Chain oil and dirt from the hoist on top of a palletizer must not fall on the food cans below, so the front bay of its roof frame needs a cover, 200 a year. The frame's undersides are level: two long beams, 80 mm wide, have their inner faces 2,140 mm apart, and 80 mm cross beams have their axes at 0, 875 and 1,155 mm, with the next bay's cover starting at 1,156 mm. A cable conduit passes down through an M40 gland 75 mm behind the first axis and 1,010 mm off the centreline; nobody walks on the cover.

The cover carries only its own 20 kg and the conduit, which hangs close to a corner where the frame supports the sheet, so 1 mm DC01 is enough. It is a flat laser-cut blank of 1,153 × 2,190 mm, which fits our 2.5 m laser.

The sheet goes under the frame and is stitch-welded to it. It laps 25 mm under each long beam and 39 mm under the first and last cross beams, which leaves room for the stitches. The beam at 875 mm supports it in between. It stops 1 mm short of each outer axis, so the next bay's sheet can share the same beam without overlapping. Stitches alone don't keep the oil off the cans: between them the laps stay open, and oil can creep through and drip. So a continuous 5 mm bead of food-grade sealant closes all four edges of the sheet, 6.7 m in all, laid from below after painting. At the rear it also bridges the 2 mm gap to the next bay's sheet. The bead belongs on the frame's drawing; the model below notes it but leaves it undrawn.

A 40.5 mm hole takes the M40 gland, which a lock nut clamps from above. The corners have a 3 mm radius to spare the fitters' hands.

The part in CadQuery (millimetres):

```python
"""Front roof sheet, drawn from the middle of its underside: x runs to the rear, and the first cross beam's axis is at x = -577.5.
CROSS_X and LOOP_AT count from the machine's front, where that axis is at 390."""

import cadquery as cq

TOP_TUBE = (80, 150, 3)
OUTER_Y = 1150
ROOF_T = 1
CROSS_X = (390, 1265, 1545, 2600, 3160)
BEAM_Y = OUTER_Y - TOP_TUBE[0]
LOOP_AT = (465, -1010)
LOOP_GLAND = 40

# After painting, a continuous 5 mm bead of food-grade sealant closes all four edges from below; it is left undrawn
result = (
    cq.Workplane("XY")
    .rect(CROSS_X[2] - CROSS_X[0] - 2, 2 * BEAM_Y + 50)
    .extrude(ROOF_T)
    .edges("|Z")
    .fillet(3)
    .faces(">Z")
    .workplane(origin=(0, 0, 0))
    .pushPoints([(LOOP_AT[0] - (CROSS_X[0] + CROSS_X[2]) / 2, LOOP_AT[1])])
    .hole(LOOP_GLAND + 0.5)
)
```
